A folding travel case for jewellery has an inner lid sunk in one of its halves, and this piece hinges that lid and closes the joint between the halves. From the middle of the half's underside, the rim is at z 27 and 78 mm wide across y; the covered end wall that carries the hinge spans x 38 to 43, flat only over its middle 3 mm, and the inner lid is 74 x 66 mm, from x -37 to 37, with its top also at z 27. The lid swings up to 160 degrees about the line x 37.5, and small magnets hold its free end with about 2.5 N. A leather tab to lift it by, 14 mm wide and 0.5 mm thick, is glued to its top under this piece, from x -36.5 to -26.5. When the case is folded shut the other half's rim stops at z 28, and its open cells must then be closed; 10,000 a year.

The shut case leaves a 1 mm joint between the rims, so a sheet of exactly that thickness can close the cells and be the hinge as well. I use backed suede fabric, 1 mm thick: it bends at the wall and is soft against jewellery. Over the lifting tab it rises by the tab's 0.5 mm, into the open cells of the other half.

It is a plain rectangle, 80 x 78 mm, die-cut. Lengthwise it runs from the inner lid's free edge at x -37 to the outside of the end wall at x 43. Across, it covers the full 78 mm, past the inner lid and out over the side rims, so no gap is left at the side rims for a thin chain to slip through.

The weak point is the glue on the end wall, which has only 3 mm of flat rim. The magnets hold at the free end, where the lid is also lifted, so little of their 2.5 N reaches the hinge. Even so, it needs a peel test on the first cases.

The model, in FreeCAD:

```python
"""Leaf hinge. The top of the leaf, which is the inner lid. It is glued to the end wall as its hinge, and fills the joint between the rims of the shut case.
Drawn about the middle of its own underside, which lies at x 3, y 0, z 27 from the middle of the half's underside."""

import FreeCAD as App
import Part
from FreeCAD import Vector

SKIN = 0.5
LINER = 1
THIN = 4
CASE_D = 77
LEAF_PLAY = 0.5
CASE_W = CASE_D + 2 * THIN
ROOM_W = CASE_W - 2 * THIN - 4 * SKIN
LEAF_W = ROOM_W - 2 * (LEAF_PLAY + SKIN)
LEAF_TOP = (CASE_W / 2 + LEAF_W / 2 + 2 * SKIN, CASE_D + 2 * SKIN)
size = LEAF_TOP
thick = LINER

result = Part.makeBox(*size, thick, Vector(-size[0] / 2, -size[1] / 2, 0))
Part.show(result)
```
